- Removable cover under a drone's lift-motor mount. With it off, the motor must come straight down. It also lets in the motor's cooling air, about 10 L/s.
- Datum: rotor axis y = 0, toward the wing positive; z = 0 at the boom's axis.
- It fills an opening in a streamlined pod. The opening runs from y 70 to 132 at its foot and y 84 to 130 at its top, z = -44.
- Pod outside: half width about 52 mm at y 70 and 41 at y 125. The pod is open below z = -92, round the motor's 112 mm bell; its underside rises to about -62 at y 130.
- The motor's plate has its underside at z = -35, with an M4 thread 8 mm deep at y 112 on the centre line.
- Rotor wash, rain, vibration.
- 80 a year: two per aircraft.

It has to carry on the pod's double curve, and it needs a post inside, so I sinter it in nylon and paint it. The skin is 1.3 mm thick and follows the pod's shape, with a gap of 0.8 mm to the opening's edge.

One screw is enough, because the edges of the opening keep the tray from turning. A 13 mm post rises to the motor's plate. The screw's head sits deep in it, in a 7.8 mm bore, with 9 mm of nylon above. An M4x16 then has 7 mm in the plate. Nylon creeps, so the screw's grip fades, and vibration could then back a plain screw out, right above the rotor. So I use an M4x16 with a nylon locking patch, which holds it in the plate's thread even when that grip is gone. The patch wears, so a new screw goes in after five removals.

Two slots, 26 x 10 mm, lie beside the post and let the air in. Together they have 477 mm², so 10 L/s through them alone would enter at 21 m/s. That is fast. More air can come up through the pod's open foot, where about 6000 mm² lie free round the bell, but the motor's fan blows its warm air out just below. A temperature run must show whether the slots need to grow.

The part in build123d (millimetres):

```python
"""Front pod tray. The rotor's axis lies at y = 550 here; z = 0 is the boom's axis."""

import math
from bisect import bisect
from functools import cache
from itertools import accumulate
from typing import NamedTuple
from build123d import *

BOOM_WALL = 1.3
SEAM = 0.8  # round the tray
POD_FLOOR = -92
BOOM_END = 2430
BOOM = [(436, 6, -43, -31, -37, 2), (437, 11, -48, -26, -37, 2), (441, 20, -58, -17, -38, 2), (456, 33, -74, -3, -42, 2.1), (486, 49, -116, 12, -50, 2.2),
        (522, 61, -165, 23, -58, 2.4), (560, 65, -175, 29, -58, 2.6), (600, 58, -150, 32, -48, 2.7), (635, 48, -98, 33, -32, 2.6), (680, 40, -62, 34, -16, 2.5),
        (760, 35, -40, 36, -3, 2.4), (880, 33, -31, 41, 3, 2.3), (1040, 32, -28, 45, 7, 2.3), (1170, 33, -29, 45, 8, 2.4), (1235, 36, -30, 62, 14, 3),
        (1300, 39, -31, 104, 26, 4), (1380, 40, -31, 118, 30, 4), (1590, 40, -31, 118, 30, 4), (1670, 38, -31, 92, 22, 3.6), (1750, 35, -30, 52, 9, 2.8),
        (1850, 33, -30, 37, 2, 2.4), (2000, 34, -32, 36, 0, 2.4), (2090, 39, -44, 38, -6, 2.4), (2150, 48, -84, 42, -24, 2.4), (2195, 60, -155, 43, -48, 2.4),
        (2245, 65, -185, 39, -58, 2.4), (2285, 58, -170, 35, -52, 2.5), (2312, 46, -128, 33, -38, 2.5), (2330, 37, -70, 32, -16, 2.4),
        (2360, 30, -38, 30, -3, 2.2), (BOOM_END, 27, -27, 27, 0, 2.2), (2600, 26, -26, 26, 0, 2.2)]
BOOM_FULL, BOOM_LEAN = 2.6, 0.08
TRAY_SPAN, TRAY_TOP = (66, 84, 130, 136), -44  # a cover under each motor's mount: its corners from the rotor's axis
ROTOR_YS = (550, 2245)
RING_YS = (60, 112)
RING_R = 27
MOUNT_T = 7.94
MOUNT_Z = -RING_R - MOUNT_T  # the underside of the motor's plate
PITCH = {3: 0.5, 4: 0.7, 5: 0.8, 6: 1.0, 8: 1.25}
DOWN = Vector(0, 0, -1)


def rod(at, along, d, length):
    return Solid.make_cylinder(d / 2, length, Plane(at, z_dir=along))


class Bore(NamedTuple):
    """A drilled hole. A tapped one is drawn at its major diameter, and its pilot runs two pitches further."""
    at: tuple
    along: tuple
    d: float
    depth: float
    tapped: bool = False

    def solids(self):
        pilot = [rod(self.at, self.along, self.d - PITCH[self.d], self.depth + 2 * PITCH[self.d])] if self.tapped else []
        return [rod(self.at, self.along, self.d, self.depth), *pilot]

    def thread(self):
        end = Vector(self.at) + Vector(self.along) * self.depth
        return {"male": False, "d": self.d, "pitch": PITCH[self.d], "from": listed(self.at), "to": listed(end)}


def drill(bores):
    add([solid for bore in bores for solid in bore.solids()], mode=Mode.SUBTRACT)


def listed(vector):
    return [round(v, 4) for v in Vector(vector)]


def slab(plane, size=8000):
    """All that lies behind a plane."""
    return Solid.make_box(size, size, size, Plane(plane.from_local_coords((-size / 2, -size / 2, -size)), plane.x_dir, plane.z_dir))


def eased(rows, count, by=None):
    """Rows at even steps, on curves that pass through the given ones and never overshoot them. by: the columns that measure a step."""
    by = by or range(len(rows[0]))
    steps = [math.hypot(*(b[i] - a[i] for i in by)) for a, b in zip(rows, rows[1:])]
    rates = [[(v - u) / h for u, v in zip(a, b)] for a, b, h in zip(rows, rows[1:], steps)]
    slopes = [rates[0], *([2 * p * q / (p + q) if p * q > 0 else 0 for p, q in zip(a, b)] for a, b in zip(rates, rates[1:])), rates[-1]]
    out = []
    for i in range(count):
        s, k = i * sum(steps) / (count - 1), 0
        while k < len(steps) - 1 and s > steps[k]:
            s, k = s - steps[k], k + 1
        t, h = s / steps[k], steps[k]
        out.append([(1 + 2 * t) * (1 - t) ** 2 * a + t * (1 - t) ** 2 * h * p + t * t * (3 - 2 * t) * b + t * t * (t - 1) * h * q
                    for a, b, p, q in zip(rows[k], rows[k + 1], slopes[k], slopes[k + 1])])
    return out


FINE_BOOM = eased(BOOM, 900, by=(0, 1, 1, 2, 3))


def row_at(fine, y):
    k = min(max(bisect([row[0] for row in fine], y), 1), len(fine) - 1)
    return [u + (v - u) * (y - fine[k - 1][0]) / (fine[k][0] - fine[k - 1][0]) for u, v in zip(fine[k - 1], fine[k])]


def spread(fine, count):
    """Points at even steps along a run of close points."""
    run = [0, *accumulate(math.dist(a, b) for a, b in zip(fine, fine[1:]))]
    spots = [(bisect(run, s := run[-1] * k / count) - 1, s) for k in range(count)]
    return [[u + (v - u) * (s - run[i]) / (run[i + 1] - run[i]) for u, v in zip(fine[i], fine[i + 1])] for i, s in spots] + [fine[-1]]


def stations(fine, start, end, count):
    """Values of y between two stations, closer where the shape changes fast."""
    return [row[0] for row in spread([row_at(fine, start), *(r for r in fine if start + 1 < r[0] < end - 1), row_at(fine, end)], count)]


def quarter(half, high, full, lean, start=0.0):
    """Close points (across, up) from a section's widest line, or a share of its height, to its crown."""
    first = math.asin(start ** (full / 2))
    turns = [first + k * (math.pi / 2 - first) / 120 for k in range(120)]
    rise = [math.sin(t) ** (2 / full) for t in turns]
    return [((half - min(lean * abs(high), half / 2) * r) * math.cos(t) ** (2 / full), high * r) for t, r in zip(turns, rise)] + [(0, high)]


def boom_section(y):
    """The +x half of a boom's fairing, from keel to crown."""
    _, half, under, top, mid, full = row_at(FINE_BOOM, y)
    low, high = quarter(mid - under, half, BOOM_FULL, BOOM_LEAN), quarter(top - mid, half, full, BOOM_LEAN)
    return [Vector(v, y, mid + u) for u, v in spread([(-u, v) for u, v in low] + high[-2::-1], 18)]


def curve(points):
    return Edge.make_spline([Vector(p) for p in points], parameters=list(range(len(points))))


def closed(upper, lower):
    """A closed section from two runs of points; lines join the ends that don't meet."""
    ends = [[Edge.make_line(a, b)] if (Vector(a) - Vector(b)).length > 1e-4 else [] for a, b in ((upper[-1], lower[-1]), (lower[0], upper[0]))]
    return Wire([curve(upper), *ends[0], curve(lower[::-1]), *ends[1]])


def inward(grid, wall):
    """The grid of a skin's inner face."""
    def ahead(line, k):
        if k in (0, len(line) - 1):
            return line[1] * 4 - line[0] * 3 - line[2] if k == 0 else line[k] * 3 - line[k - 1] * 4 + line[k - 2]
        return line[k + 1] - line[k - 1]

    columns = list(zip(*grid))
    normals = [[ahead(row, j).cross(ahead(columns[j], i)).normalized() for j in range(len(row))] for i, row in enumerate(grid)]
    row, j = grid[len(grid) // 2], len(grid[0]) // 2
    sign = wall * math.copysign(1, normals[len(grid) // 2][j].dot((row[0] + row[-1]) / 2 - row[j]))
    return [[p + n * sign for p, n in zip(*pair)] for pair in zip(grid, normals)]


def inner_section(section, y, inset):
    """A section's points, moved in to lie so far under the skin."""
    before, row, after = inward([section(y + step) for step in (-4, 0, 4)], inset)
    return [p + (b - a) * ((y - p.Y) / (b.Y - a.Y)) for a, p, b in zip(before, row, after)]


def pod_body(start, end, count, inset=0.0):
    """A length of the boom's fairing, both halves in one."""
    halves = [inner_section(boom_section, y, inset) if inset else boom_section(y) for y in stations(FINE_BOOM, start, end, count)]
    halves = [[Vector(p.X * (0 < k < len(half) - 1), p.Y, p.Z) for k, p in enumerate(half)] for half in halves]
    return Solid.make_loft([closed(half, [Vector(-p.X, p.Y, p.Z) for p in half]) for half in halves])


def inboard(rotor_y, distance):
    """A station so far from a rotor toward the wing."""
    return rotor_y + distance * (1 if rotor_y == ROTOR_YS[0] else -1)


def tray_outline(rotor_y, grow):
    """Seen from the side, (y, z)."""
    corners = [(inboard(rotor_y, y), z) for y, z in zip(TRAY_SPAN, (POD_FLOOR - 12, TRAY_TOP, TRAY_TOP, POD_FLOOR - 12))]
    with BuildSketch() as outline:
        Polygon(*(corners if rotor_y != ROTOR_YS[0] else corners[::-1]), align=None)
        offset(amount=grow, kind=Kind.INTERSECTION)
        fillet(outline.vertices().group_by(Axis.Y)[-1], 8 + grow)
    return outline.sketch


TRAY_SEAT = MOUNT_Z - 9  # under the head of an M4x16 with a nylon locking patch


@cache
def make_pod_tray(rotor_y):
    """One screw holds it to the motor's plate; with it off, the motor comes straight down."""
    start, end = sorted(inboard(rotor_y, y) for y in (TRAY_SPAN[0] - 6, TRAY_SPAN[-1] + 6))
    post = (0, inboard(rotor_y, RING_YS[1]), MOUNT_Z)
    with BuildPart() as tray:
        add(pod_body(start, end, 10))
        add(pod_body(start - 2, end + 2, 10, BOOM_WALL), mode=Mode.SUBTRACT)
        with BuildSketch(Plane.YZ):
            add(tray_outline(rotor_y, -SEAM / 2))
        extrude(amount=80, both=True, mode=Mode.INTERSECT)
        add(slab(Plane.XY.offset(POD_FLOOR)), mode=Mode.SUBTRACT)
        with BuildSketch():  # inlets for the air that the motor's fan draws down through it
            with Locations((0, inboard(rotor_y, RING_YS[1] - 4))):
                with GridLocations(30, 0, 2, 1):
                    SlotOverall(26, 10, rotation=90)
        extrude(amount=POD_FLOOR - 1, mode=Mode.SUBTRACT)
        add(rod(post, DOWN, 13, 60) & pod_body(start, end, 10, BOOM_WALL / 2))
        drill([Bore(post, DOWN, 4.3, 12), Bore((*post[:2], TRAY_SEAT), DOWN, 7.8, 60)])
    return tray.part


result = make_pod_tray(ROTOR_YS[0])
```
